- Closes the rear of a 60 kVA alternator, carries the rotor's rear bearing and the fixed exciter core, and admits 0.22 m³/s of cooling air round its circumference.
- x runs rearward from the barrel's end face; radii are from the shaft line, angles from horizontal.
- Barrel: recess 381 mm, eight M10 threads on a 417 mm circle from 22.5°.
- Exciter core: 230.06 mm, pressed in, x = 70 to 115.
- Bearing: 100 x 25 mm from x = 146, free to float 2 mm rearward without creeping round. Shaft ends at x = 178.
- Box panel: x = 185.5, M6 at radius 190, at 12, 60, 120 and 168°.
- Box sides and air screen: radius 218.5, M5 at x = 8 and 137 (0, 180°), x = 8 and 178.5 (190, 270, 350°).
- Switchgear post: M8, on top, x = 137.
- Load: half an estimated 110 kg rotor at an assumed 3 g, 1.6 kN.
- 300 a year.

Bearing and exciter must run true to the barrel, while air enters between the barrel and the end wall. One iron sand casting does this: a single core forms the inside and four windows. It has 3 mm of stock for turning. The core box parts at the end wall's front face, x = 171.5, and the core's walls have 1.5 to 2.1° of draft away from there; straight arms and a straight ring bore would tear the core as the box comes off.

A 380.9 mm spigot centres it in the barrel. Both seats are bored in line with that spigot.

Four arms, at least 16.5 mm thick, join the ends. Their draft narrows them from 56 mm at the ring to 48 mm at the end wall. If only the two side arms carry 1.6 kN, each sees at most 800 x 143 / (16.5 x 48² / 6) = 18 MPa, which is low for iron. The arms start at radius 195 mm, inside the bolt heads, so the lathe can face the bolts' seats. They then step out to 218.5 mm to carry the box's sides and the post.

The bearing seat is 27 mm deep, which gives the 2 mm of float. An O-ring in a 4 x 2.5 mm groove keeps the loose outer ring from creeping. A 4 mm wall closes the bore behind the shaft. Its face at x = 181.5 is 3.5 mm behind the shaft's end, so 1.5 mm is left when the bearing has used up its float. With a face at x = 180, the turning shaft would touch the wall at just that point.

CAD program (FreeCAD, mm):

```python
"""End bracket. The barrel's end face lies at x = 600, the shaft line at y = 0, z = 650."""

import FreeCAD as App
import Part
from FreeCAD import Vector
from math import cos, radians, sin, tan


def polar(radius, angle, centre=(0, 0)):
    return (centre[0] + radius * cos(radians(angle)), centre[1] + radius * sin(radians(angle)))


AXIS_Z = 650  # height of the shaft line
AXIS = (0, AXIS_Z)
SAE_X = 100
DISC_X = SAE_X - 39.6
STOCK = 3
CAST_FILLET = 3
DRAFT = 1.5
SPOKE_WIDTH = 48  # at the end wall
SCREW_DEPTH = 13  # the M5 threads here are 1 shallower
BARREL_END = 600
REAR_SPIGOT = 381
RING_D = 437
RING_CIRCLE = 417
PRESSURE_T = 6
EXCITER_X = (670, 715)
EXCITER_D = 230
BEARING_X = 746
BEARING = (45, 100, 25)
BEARING_STOP = BEARING_X + BEARING[2] + 2  # the bearing floats by 2
SHAFT_X = (DISC_X - PRESSURE_T, BEARING_X + 32)
SHAFT_ROOM = 3.5  # behind the shaft's end: the bearing's float and 1.5 to spare
SHEET = 1.5
BOX_X = (402, 787)
SADDLE_SCREWS = [(x, AXIS_Z) for x in (464, 608, 737)]
BRACKET_RING, BRACKET_END, BRACKET_BORE = BARREL_END + 16, BOX_X[1] - SHEET, 356
INLET_SCREWS = [(x, a) for x in (BARREL_END + 8, BRACKET_END - 7) for a in (190, 270, 350)]
CHASSIS_Z = 875
REAR_POST = (SADDLE_SCREWS[2][0], 0)
X, Z = Vector(1, 0, 0), Vector(0, 0, 1)


def bolt_circle(d, count, start=0, centre=AXIS):
    return [polar(d / 2, start + 360 * k / count, centre) for k in range(count)]


def rounded_edges(points, radii):
    """Straights and tangent arcs through the corners."""
    count, corners = len(points), []
    for k, (p, r) in enumerate(zip(points, radii)):
        if not r:
            corners.append((p, None, p))
            continue
        a, b = (points[k - 1] - p).normalize(), (points[(k + 1) % count] - p).normalize()
        half = a.getAngle(b) / 2
        corners.append((p + a * (r / tan(half)), p + (a + b).normalize() * (r / sin(half) - r), p + b * (r / tan(half))))
    edges = []
    for k, (start, middle, end) in enumerate(corners):
        if middle is not None:
            edges.append(Part.Arc(start, middle, end).toShape())
        following = corners[(k + 1) % count][0]
        if (following - end).Length > 1e-6:
            edges.append(Part.LineSegment(end, following).toShape())
    return edges


def outline(*corners):
    """A face through corners (u, v) or (u, v, radius)."""
    points = [Vector(c[0], c[1], 0) for c in corners]
    return Part.Face(Part.Wire(rounded_edges(points, [c[2] if len(c) > 2 else 0 for c in corners])))


def turned(profile):
    """Revolves a profile of (along, radius) or (along, radius, corner radius) about the shaft line."""
    solid = outline(*profile).revolve(Vector(0, 0, 0), X, 360)
    if solid.Volume < 0:
        solid.reverse()
    # the seam lies midway between two spokes
    solid.Placement = App.Placement(Vector(0, *AXIS), App.Rotation(X, 45))
    return solid


def band(x0, x1, r0, r1):
    """The profile of a plain ring."""
    return [(x0, r0), (x1, r0), (x1, r1), (x0, r1)]


def rod(a, b, d):
    return Part.makeCylinder(d / 2, (b - a).Length, a, b - a)


def blind_threads(part, d, depth, mouths):
    """Tapped holes from (point, way in), drilled three pitches deeper."""
    for size, deep in ((d, depth), (d - PITCH[d], depth + 3 * PITCH[d])):
        part = part.cut([rod(at - way, at + way * deep, size) for at, way in mouths])
    return part


CLEAR = {4: 4.5, 5: 5.5, 6: 6.6, 8: 9, 10: 11, 12: 13.5}
PITCH = {3: 0.5, 4: 0.7, 5: 0.8, 6: 1, 8: 1.25, 10: 1.5, 12: 1.75}


def radial(x, radius, angle):
    """A point at that radius from the shaft line, and the way outward."""
    return Vector(x, *polar(radius, angle, AXIS)), Vector(0, *polar(1, angle))


def machined(blank, cuts):
    for cut in cuts.values():
        blank = blank.cut(turned(cut))
    return blank


def ring_bolts():
    return bolt_circle(RING_CIRCLE, 8, 22.5)


def rear_panel_bolts():
    return [polar(190, a, AXIS) for a in (12, 60, 120, 168)]


def bracket_casting():
    x0, ring, x1, r, inner = BARREL_END - STOCK, BRACKET_RING + STOCK, BRACKET_END + STOCK, RING_D / 2 + STOCK, BRACKET_BORE / 2
    rim, web, seat, nose, bore = BRACKET_END - 14, BRACKET_END - 9, EXCITER_X[0] - 2 - STOCK, BEARING_X - 2 - STOCK, BEARING[1] / 2 - STOCK
    # ring, spokes and end wall in one profile, with draft on the core's walls
    body = turned([(x0 - 5, inner - 1.2), (x0 - 5, REAR_SPIGOT / 2 + STOCK), (x0, REAR_SPIGOT / 2 + STOCK + 1, CAST_FILLET), (x0, r), (ring, r + 0.6),
                   (ring, 195, 4), (ring + 14, 195, 12), (700, r, 40), (x1, r), (x1, 0),
                   (web, 0), (web, bore - 9, CAST_FILLET), (web - 8, bore - 1, CAST_FILLET), (nose, bore), (nose, 64), (web, 65, 5),
                   (web, 109, 5), (seat, EXCITER_D / 2 - STOCK), (seat, 123.5), (web, 126.5, 5), (web, 170, 6), (rim, inner, 6),
                   (rim, 202, 4), (704, 200, 40), (ring + 18, inner, 30)])
    # windows between the four spokes, which narrow towards the end wall, where the core box parts
    windows = turned([(ring, 170), (rim, 190), (rim, r + 10), (ring, r + 10)])
    front, rear = [SPOKE_WIDTH / 2 + (rim - x) * tan(radians(DRAFT)) for x in (x0, x1)]
    for angle in (0, 90, 180, 270):
        spoke = outline((x0, -front), (x1, -rear), (x1, rear), (x0, front)).extrude(Z * 250)
        spoke.Placement = App.Placement(Vector(0, *AXIS), App.Rotation(X, angle))
        windows = windows.cut(spoke)
    return body.cut(windows).removeSplitter()


def bracket_cuts(leave=0):
    x0, r, spigot, seat, bore = BARREL_END, RING_D / 2, REAR_SPIGOT / 2 - 0.05, EXCITER_D / 2, BEARING[1] / 2
    groove, back = BEARING_X + BEARING[2] / 2, BEARING_STOP
    return {"spigot, rim and back": [(x0 - 15, 170), (x0 - 5, 170), (x0 - 5, spigot - 1), (x0 - 4, spigot), (x0, spigot), (x0, r), (BRACKET_END, r), (BRACKET_END, 0), (BRACKET_END + 10, 0), (BRACKET_END + 10, r + 10), (x0 - 15, r + 10)],
            "bolt seats": band(BRACKET_RING, BRACKET_RING + 10, 197, r + 10),
            "exciter seat": [(EXCITER_X[0] - 10, 0), (EXCITER_X[0] - 10, 130), (EXCITER_X[0] - 2, 130), (EXCITER_X[0] - 2, seat + 0.6), (EXCITER_X[0], seat - leave), (EXCITER_X[1], seat - leave), (EXCITER_X[1], 0)],
            "bearing seat": [(BEARING_X - 10, 0), (BEARING_X - 10, 70), (BEARING_X - 2, 70), (BEARING_X - 2, bore + 0.8), (BEARING_X, bore - leave), (back, bore - leave), (back, bore - 6), (SHAFT_X[1] + SHAFT_ROOM, bore - 6), (SHAFT_X[1] + SHAFT_ROOM, 0)],
            "O-ring groove": band(groove - 2, groove + 2, bore - 1, bore + 2.5)}


def bracket_threads():
    places = [(x, a) for x, _ in SADDLE_SCREWS[1:] for a in (0, 180)] + INLET_SCREWS
    return [(at, -out) for at, out in (radial(x, RING_D / 2, a) for x, a in places)]


casting = bracket_casting()
part = machined(casting, bracket_cuts())
part = part.cut([Part.makeCylinder(CLEAR[10] / 2, BRACKET_RING - BARREL_END, Vector(BARREL_END, *c), X) for c in ring_bolts()])
part = part.cut([Part.makeCylinder(6 / 2, 14, Vector(BRACKET_END - 14, *c), X) for c in rear_panel_bolts()])
part = part.cut(Part.makeCylinder(8 / 2, CHASSIS_Z - (AXIS_Z + 198), Vector(*REAR_POST, AXIS_Z + 198), Z))
part = blind_threads(part, 5, SCREW_DEPTH - 1, bracket_threads())

result = part
Part.show(result)
```
